Two boxes of a robotic mower roll against each other on a 24.95 mm pin. This part holds the pin's bushes on the rear box. Datum: the rear box's mounting face, on the roll axis, forward positive.

- The face has a 36 mm hole and four screw bosses, 68 mm apart across and 28 mm apart in height, for 4.2 mm screws. A flat gasket lies round the hole.
- The two bushes are flanged: 28 mm outside, 16.5 mm long including a 1.5 mm flange of 35 mm.
- The pin's shoulder, 48 mm across, stands at +8.5. Its retaining washer stands at -40.1.
- An O-ring of 2 mm cord on the pin, between the bushes, must seal against this part.

Worst load: 130 N upward, 391 mm ahead of the face. The joint swings 10° each way, slowly, in wet and dirt. Yearly need: 4,000.

The load arrives as a couple on the two bushes. With their centres 30 mm apart, the rear one carries 130 × 391.5/30 = 1,700 N. It acts 30.5 mm behind the flange, on a tube of 35 mm outside and 28 mm inside: 1,700 × 30.5/2,485 = 21 MPa. Glass-filled PA6 carries that with a wide margin, even wet.

PA6 swells, though. The body is 45 mm long, so with both bush flanges it fills 48.0 of the 48.6 mm between shoulder and washer. Growth of 1% would take 0.45 mm and the joint would still turn.

The bore is one straight 28 mm diameter with a lead-in at each end. It is moulded undersize and then bored in one pass, which lines up the bushes and gives the O-ring a smooth wall.

The flange is 84 x 46 mm and solid, 6.5 mm thick, so it stops 2 mm short of the pin's shoulder. Each screw head has a 10 mm seat, 2.5 mm deep, with 4 mm of plastic under it.

The flange, not the tube, is the part's hardest-worked place. Under the worst load it tips on the two upper bosses, as the gasket is too soft to bear it. Each lower screw pulls 130 × 391/(2 × 28) = 910 N, 16.5 mm out from the tube, and each upper boss pushes back as hard. That twists the flange: its lower half bends one way and its upper half the other. A 4 mm floor with a rim and two cross ribs, just as high overall, would give each half a section of only 57 mm³. That is 910 × 16.5/57 = 263 MPa, and wet PA6 with 30% glass breaks at about 110. Solid, each half has 23 × 6.5²/6 = 162 mm³: 910 × 16.5/162 = 93 MPa.

That is still too near 110, so the part is moulded in PA6 with 50% glass, which breaks at about 150 when wet, 1.6 times the stress. A wide gate in the middle of one long edge packs the thick flange, and the melt then meets again opposite the gate, not beside the tube where the flange is bent hardest. So much glass blunts steel, so the bore is cut with a carbide tool.

The part in build123d (millimetres):

```python
"""Pivot housing: z points forward along the roll axis, x left and y up; the rear box's mounting face is at z = 94."""

import math
from build123d import *

CLEAR, HEAD_SEAT = 4.5, 10  # a 4.2 mm screw's hole, and the seat for its head
PIVOT_PAD, PIVOT_PITCH, HOUSING_ENDS, HOUSING_D = 94, (68, 28), (56, 101), 35
PIVOT_BUSH = (25, 28, 16.5, 35, 1.5)  # bore, outside, length, flange, its thickness


def oblong(length, width, radius=0, x=0, y=0):
    return [(x + a * length / 2, y + b * width / 2, radius) for a, b in ((-1, -1), (1, -1), (1, 1), (-1, 1))]


def outline(corners, grow=0):
    """The face inside corners (x, y, radius), with every side moved out by grow."""
    if sum(a[0] * b[1] - a[1] * b[0] for a, b in zip(corners, corners[1:] + corners[:1])) < 0:
        corners = corners[::-1]
    points, turns = [Vector(*c[:2]) for c in corners], []
    for k, corner in enumerate(corners):
        u, v = (points[k] - points[k - 1]).normalized(), (points[(k + 1) % len(points)] - points[k]).normalized()
        half = math.atan2(u.cross(v).Z, u.dot(v)) / 2
        at = points[k] + Vector(u.Y + v.Y, -u.X - v.X) * (grow / (1 + u.dot(v)))
        radius = max(corner[2] + (grow if half > 0 else -grow), 0.5) if corner[2:] and corner[2] else 0
        reach = radius * math.tan(abs(half))
        turns.append((at - u * reach, at + (v - u).normalized() * radius * (1 / math.cos(half) - 1), at + v * reach) if radius else (at,))
    edges = [Edge.make_line(turns[k - 1][-1], turn[0]) for k, turn in enumerate(turns)] + [Edge.make_three_point_arc(*turn) for turn in turns if turn[1:]]
    face = Face(Wire(edges))
    return face if face.normal_at().Z > 0 else -face


def prism(corners, z0, z1, draft=0, grow=0):
    """The outline at z0, extruded to z1; it narrows by draft degrees on the way."""
    solid = Solid.extrude(Pos(0, 0, z0) * outline(corners, grow), (0, 0, z1 - z0))
    walls = [f for f in solid.faces() if abs(f.normal_at().Z) < 0.5]
    return solid.draft(walls, Plane(origin=(0, 0, z0), z_dir=(0, 0, z1 - z0)), draft) if draft else solid


def turned(corners):
    """A section (radius, z, corner radius) revolved about Z."""
    return Solid.revolve(Plane.XZ * outline(corners), 360, Axis.Z)


def peg(d, root, tip, draft=0):
    """A round from z = root to z = tip, d across at its tip."""
    return turned([(0, root), (d / 2 + abs(tip - root) * math.tan(math.radians(draft)), root), (d / 2, tip), (0, tip)])


def corners_of(pitch):
    return [c[:2] for c in oblong(*pitch)]


(rear, front), bore, r = HOUSING_ENDS, PIVOT_BUSH[1] / 2, HOUSING_D / 2
plan, seat = oblong(PIVOT_PITCH[0] + 16, 46, 8), PIVOT_PAD + 4
with BuildPart() as housing:
    add(prism(plan, PIVOT_PAD, front - 0.5, 1))  # solid, and in PA6-GF50: the screws' pull would break a ribbed floor
    add(turned([(0, rear), (r - 0.4, rear), (r, PIVOT_PAD + 1), (r, front), (0, front)]))
    add(turned([(0, rear), (bore + 0.4, rear), (bore, rear + 0.4), (bore, front - 0.4), (bore + 0.4, front), (0, front)]), mode=Mode.SUBTRACT)
    with Locations(*corners_of(PIVOT_PITCH)):
        add([peg(CLEAR, PIVOT_PAD, front), peg(HEAD_SEAT, front, seat, 1)], mode=Mode.SUBTRACT)

result = housing.part
```
